- One secondary terminal of a cast-resin current transformer: joins an inner lead to an outside ring lug at 5 A.
- Datum: the outer contact face.
- Outside: an M6 screw with a 12 mm washer, reaching at most 8.8 mm in, tightened to 5 N·m.
- Inside: a copper lead, 1.8 mm across, arrives square to the axis, 17.5 mm behind the face, and is soldered on.
- The resin round it is cast under pressure and must not get into the thread. Meanwhile a screw in the thread holds the contact face against the mould.
- Indoors, some damp.
- Four per transformer, 24,000 a year.

Turned brass suits a small threaded contact that must also be soldered, and 5 µm of tin helps the solder and keeps the face from tarnishing. Under the tin go 3 µm of nickel, or zinc from the brass would creep through and spoil both.

The body is 12 mm across, to back the whole washer, and 21 mm long. The M6 thread is 11 mm deep, so the screw never bottoms. The drilled hole ends about 15 mm in and stays blind, which shuts out the resin from behind; at the mouth, the mould's screw does so by pulling the face tight against the mould.

Behind it, from 16 to 19 mm, a groove 1.5 mm deep takes the lead. The brass is solid there, so the solder can't run into the thread. Resin fills the rest of the groove and stops the insert pulling out. Tightening to 5 N·m asks only about 1.3 MPa of shear round the shank. The inner end has a 0.5 mm chamfer.

The model, in OpenSCAD:

```openscad
// Terminal insert.

$fn = 96;

TERM_M = 6;
TERM_D = 12;
TERM_L = 21;
TERM_TAP = 11;
TERM_DRILL = 14;
TERM_GROOVE = 16;
// the groove takes the wire and keys the resin
GROOVE_W = 3;
GROOVE_DEEP = 1.5;
CHAMFER = 0.5;
TAP_DRILL = [[6, 5], [8, 6.8], [10, 8.5], [12, 10.2]];
DRILL_POINT = 140;
eps = 0.01;

// A blind thread that goes down from z = 0, with its drilled end.
module tapped_hole(m, tap, drill) {
    r = lookup(m, TAP_DRILL) / 2;
    tip = drill + r / tan(DRILL_POINT / 2);
    rotate_extrude()
        polygon([[0, eps], [0, -tip], [r, -drill], [r, -tap], [m / 2, -tap], [m / 2, eps]]);
}

module tube(outside, inside, width) {
    difference() {
        cylinder(d = outside, h = width, center = true);
        cylinder(d = inside, h = width + 2 * eps, center = true);
    }
}

module insert() {
    r = TERM_D / 2;
    difference() {
        rotate_extrude()
            polygon([[0, 0], [0, -TERM_L], [r - CHAMFER, -TERM_L], [r, -TERM_L + CHAMFER], [r, 0]]);
        translate([0, 0, -TERM_GROOVE - GROOVE_W / 2])
            tube(TERM_D + 2 * eps, TERM_D - 2 * GROOVE_DEEP, GROOVE_W);
        tapped_hole(TERM_M, TERM_TAP, TERM_DRILL);
    }
}

insert();
```
